The lid of a small quadcopter covers the circuit board and carries a pupil's 10 g module. It is also the face of the product.

Heights are from the ground, the origin is under the rotors' centre, the nose is −y, all in mm. The lid sits on a tub at z 26.8. The outline is 48.4 wide, with a square tail at y 27.6 and a round nose of radius 24.2 about y −27.5; the tub's inner face lies 1.2 inside it. Screws of 2 × 8 with 4 mm countersunk heads go into the tub at (±17.4, −39.9) and (±21.2, 24.6).

The module stands on four threaded inserts, shank 3.2 × 3.6, at x ±11.25, y −13.4 and 12.2. A 10 × 5 connector at (0, 19.3) reaches z 32.9 and is plugged from above.

Propeller discs of 65 diameter turn about (±51, ±35), and over the lid their blades come down to z 35.8. In a crash the module pulls with 3 N. We need 3,000 a year.

The blades pass over the lid's corners, while the connector needs height in the middle. So the centre rises to z 35.1 and four round scoops drop the corners to 30.2, which leaves 5.6 mm under the blades. A flat lid at 35.1 would leave 0.7 mm. The waisted centre stays about 5 mm or more outside the discs.

I mould it in ABS, which polishes well, with 1.1 mm walls and 1° of draft. All openings lie along the pull, so the mould needs no slides.

The low corners also seat the countersunk screws, whose 8 mm length leaves 4.6 mm in the tub. Bosses of 5.8 mm hold the inserts in 3.15 mm seats. A 17.5 × 8 mm recess gives the plug room over the connector. Six ribs drop 1.5 mm into the tub with 0.15 mm play. The four at the sides centre the lid across, and the two at the tail stop it from sliding back. Nothing stops it from sliding forward, so it is pushed back against the tail ribs before the screws go in. It then lies 0.15 mm too far back; the 2.3 mm holes still let the screws through, and their countersunk heads draw the lid forward into place as they are tightened. There is also a 6 mm round vent and a shallow label field.

The model, in FreeCAD:

```python
"""Canopy."""

import math
import FreeCAD as App
import Part
from FreeCAD import Vector

DRAFT = 1
WALL, CANOPY_WALL = 1.2, 1.1
BODY_HALF, NOSE_Y, TAIL_Y, TAIL_R = 24.2, -27.5, 27.6, 3
RIM_Z = 26.8
CANOPY_SCREWS = [(17.4, -39.9), (21.2, 24.6)]
LEDGE_Z, TOP_Z, EDGE_R, FOOT_R, LEDGE_R = 30.2, 35.1, 2.4, 0.8, 0.4
SCOOP_X, SCOOP_Y, SCOOP_R, SCOOP_DRAFT, HUMP_CORNER_R = 57, 39, 45.4, 5, 4
VENT_Y, VENT_D, VENT_DEPTH = -21.2, 6, 2
RECESS_Y, RECESS_W, RECESS_L, RECESS_R, RECESS_Z = 19.3, 17.5, 8, 1.2, 29.3
LABEL_W, LABEL_L, LABEL_R, LABEL_DEPTH = 16.6, 8.4, 1.5, 0.1
MODULE_Y, MODULE_W, MODULE_L = -0.6, 22.5, 25.6
PEG_SIDE_Y, PEG_TAIL_X, PEG_T, PEG_DEPTH, PEG_DROP, PEG_PLAY = [-23, 9.8], 17.2, 1, 1.3, 1.5, 0.15  # ribs that centre the canopy across the tub and stop it from sliding back
BOSS_D = 4.6
STANDOFF_SHANK, STANDOFF_GRIP, STANDOFF_PRESS, STANDOFF_BOSS_D = 3.2, 3.6, 0.05, 5.8
CSK_HEAD = 4
CSK_CLEAR = 2.3


def both_sides(points):
    return [(side * x, y) for x, y in points for side in (1, -1)]


def lean(height, angle=DRAFT):
    return height * math.tan(math.radians(angle))


STANDOFFS = both_sides([(MODULE_W / 2, MODULE_Y + way * MODULE_L / 2) for way in (-1, 1)])


def outline(z, *runs):
    """A closed wire at height z: two points make a line, three an arc."""
    edges = []
    for run in runs:
        points = [Vector(p[0], p[1], z) for p in run]
        curve = Part.Arc(*points) if len(points) == 3 else Part.LineSegment(*points)
        edges.append(curve.toShape())
    return Part.Wire(edges)


def body_plan(z, inset=0):
    """The body from above: round nose, straight flanks, square tail."""
    half, tail, r = BODY_HALF - inset, TAIL_Y - inset, TAIL_R - inset
    c = r * (1 - math.sqrt(0.5))
    return outline(
        z,
        [(half, NOSE_Y), (half, tail - r)],
        [(half, tail - r), (half - c, tail - c), (half - r, tail)],
        [(half - r, tail), (r - half, tail)],
        [(r - half, tail), (c - half, tail - c), (-half, tail - r)],
        [(-half, tail - r), (-half, NOSE_Y)],
        [(-half, NOSE_Y), (0, NOSE_Y - half), (half, NOSE_Y)],
    )


def pin(x, y, z0, z1, d, angle=DRAFT):
    """A drafted round post or hole: d across at z1, growing up toward z0."""
    return Part.makeCone(d / 2, d / 2 + lean(z0 - z1, angle), z0 - z1, Vector(x, y, z1))


def rectangle(width, length, radius, z):
    """A centred rectangle, with round corners if there is a radius."""
    x, y, r = width / 2, length / 2, radius
    if not r:
        return Part.makePolygon([Vector(x, -y, z), Vector(x, y, z), Vector(-x, y, z), Vector(-x, -y, z), Vector(x, -y, z)])
    c = r * (1 - math.sqrt(0.5))
    return outline(
        z,
        [(x, r - y), (x, y - r)],
        [(x, y - r), (x - c, y - c), (x - r, y)],
        [(x - r, y), (r - x, y)],
        [(r - x, y), (c - x, y - c), (-x, y - r)],
        [(-x, y - r), (-x, r - y)],
        [(-x, r - y), (c - x, c - y), (r - x, -y)],
        [(r - x, -y), (x - r, -y)],
        [(x - r, -y), (x - c, c - y), (x, r - y)],
    )


def block(width, length, z0, z1, radius=0, angle=DRAFT):
    """A drafted rib or pocket: width x length at z0, narrowing toward z1."""
    d = lean(abs(z1 - z0), angle)
    end = rectangle(width - 2 * d, length - 2 * d, radius - d if radius else 0, z1)
    return Part.makeLoft([rectangle(width, length, radius, z0), end], True, True)


def scoop_plan(z, inset, grow=0):
    """The rear scoop from above, its walls moved out by grow."""
    reach, corner = SCOOP_R + inset, HUMP_CORNER_R - inset
    centre = Vector(SCOOP_X, SCOOP_Y, 0)
    start = Vector(5, TAIL_Y + 1 - inset, 0)
    along = Vector(15, -3, 0).normalize()
    out = Vector(along.y, -along.x, 0)

    # centre of the round corner, tangent to the straight wall and the big circle
    gap = start + out * corner - centre
    b = gap.dot(along)
    hub = centre + gap - along * (b + math.sqrt(b * b - gap.dot(gap) + (reach + corner) ** 2))
    toward = (centre - hub).normalize()

    reach, corner = reach + grow, corner - grow
    p0 = start - Vector(0, grow / along.x, 0)
    p1 = hub - out * corner
    p2 = hub + toward * corner
    p3 = centre - Vector(0, reach, 0)
    p4 = (SCOOP_X, TAIL_Y + 10)
    p5 = (5, TAIL_Y + 10)
    return outline(
        z,
        [p0, p1],
        [p1, hub + (toward - out).normalize() * corner, p2],
        [p2, centre - (toward + Vector(0, 1, 0)).normalize() * reach, p3],
        [p3, p4],
        [p4, p5],
        [p5, p0],
    )


def scoop_body(end, inset):
    """What is cut from above a left ledge. The rear scoop turns round the corner of the raised centre."""
    z, height = LEDGE_Z - inset, TOP_Z - LEDGE_Z + 1
    grow = lean(height, SCOOP_DRAFT)
    if end > 0:
        scoop = Part.makeLoft([scoop_plan(z, inset), scoop_plan(z + height, inset, grow)], True, True)
    else:
        scoop = Part.makeCone(SCOOP_R + inset, SCOOP_R + inset + grow, height, Vector(SCOOP_X, -SCOOP_Y, z))
    foot = [e for e in scoop.Edges if e.BoundBox.ZMax < z + 0.01 and e.BoundBox.YMax < TAIL_Y + 4]
    return scoop.makeFillet(FOOT_R + inset, foot)


def canopy_body(inset=0):
    """The canopy as a solid; with an inset, the room inside it. Four round scoops leave the raised, waisted centre."""
    top = TOP_Z - inset
    body = Part.makeLoft([body_plan(RIM_Z, inset), body_plan(top, inset + lean(top - RIM_Z))], True, True)
    for end in (-1, 1):
        scoop = scoop_body(end, inset)
        body = body.cut(scoop)
        body = body.cut(scoop.mirror(Vector(0, 0, 0), Vector(1, 0, 0)))
    body = body.removeSplitter()
    top_face = max(body.Faces, key=lambda face: face.CenterOfMass.z)
    body = body.makeFillet(EDGE_R - inset, top_face.Edges)
    if not inset:
        # outer edges of the ledges, where they meet the side walls
        walls = [face for face in body.Faces if face.BoundBox.ZMin < LEDGE_Z - 1]
        rim = [e for face in walls for e in face.Edges if abs(e.CenterOfMass.z - LEDGE_Z) < 0.001]
        body = body.makeFillet(LEDGE_R, rim)
    return body


def canopy_openings():
    """Vent, connector recess, standoff seats and countersinks: all that passes through the canopy."""
    seat, head, clear = (STANDOFF_SHANK - STANDOFF_PRESS) / 2, CSK_HEAD / 2 + 0.1, CSK_CLEAR / 2
    openings = [
        pin(0, VENT_Y, TOP_Z, TOP_Z - VENT_DEPTH, VENT_D),
        block(RECESS_W, RECESS_L, TOP_Z, RECESS_Z, RECESS_R).translated(Vector(0, RECESS_Y, 0)),
    ]
    for x, y in STANDOFFS:
        openings.append(Part.makeCylinder(seat, STANDOFF_GRIP - 0.3, Vector(x, y, TOP_Z - STANDOFF_GRIP)))
        openings.append(Part.makeCone(seat, seat + 0.2, 0.3, Vector(x, y, TOP_Z - 0.3)))
    for x, y in both_sides(CANOPY_SCREWS):
        neck = LEDGE_Z - head + clear
        openings.append(Part.makeCylinder(clear, neck - RIM_Z, Vector(x, y, RIM_Z)))
        openings.append(Part.makeCone(clear, head, head - clear, Vector(x, y, neck)))
    return openings[0].multiFuse(openings[1:])


def canopy_peg():
    """A rib inside the rim that drops into the tub, with a lead-in. The wall's inner face is x = 0."""
    drop, face = RIM_Z - PEG_DROP, -PEG_PLAY
    side = [(face - 0.4, drop), (face, drop + 0.8), (face, RIM_Z), (WALL / 2, RIM_Z), (WALL / 2, LEDGE_Z - WALL / 2), (-PEG_DEPTH - 0.1, LEDGE_Z - WALL / 2), (-PEG_DEPTH, drop)]
    profile = Part.makePolygon([Vector(x, -PEG_T, z) for x, z in side + side[:1]])
    peg = Part.Face(profile).extrude(Vector(0, 2 * PEG_T, 0))
    return peg.common(block(4 * PEG_DEPTH, PEG_T + 0.1, LEDGE_Z, drop))


def make_canopy():
    # collars round the openings, and bosses for standoffs and screws
    collars = [
        pin(0, VENT_Y, TOP_Z, TOP_Z - VENT_DEPTH, VENT_D + 2.2),
        block(RECESS_W + 2.2, RECESS_L + 2.2, TOP_Z, RECESS_Z, RECESS_R + 1.1).translated(Vector(0, RECESS_Y, 0)),
    ]
    collars += [pin(x, y, TOP_Z, TOP_Z - STANDOFF_GRIP, STANDOFF_BOSS_D) for x, y in STANDOFFS]
    collars += [pin(x, y, LEDGE_Z, RIM_Z, BOSS_D) for x, y in both_sides(CANOPY_SCREWS)]

    # the room inside leaves the collars and bosses standing
    room = canopy_body(CANOPY_WALL)
    for collar in collars:
        room = room.cut(collar)
    canopy = canopy_body().cut(room).removeSplitter()

    places = [(side * (BODY_HALF - WALL), y, 90 - 90 * side) for y in PEG_SIDE_Y for side in (1, -1)]
    places += [(side * PEG_TAIL_X, TAIL_Y - WALL, 90) for side in (1, -1)]
    peg = canopy_peg()
    pegs = [peg.transformed(App.Placement(Vector(x, y, 0), App.Rotation(Vector(0, 0, 1), turn)).toMatrix()) for x, y, turn in places]
    canopy = canopy.multiFuse(pegs).removeSplitter()

    canopy = canopy.cut(canopy_openings())
    canopy = canopy.cut(block(LABEL_W, LABEL_L, TOP_Z, TOP_Z - LABEL_DEPTH, LABEL_R))
    return canopy.removeSplitter()


result = make_canopy()
Part.show(result)
```
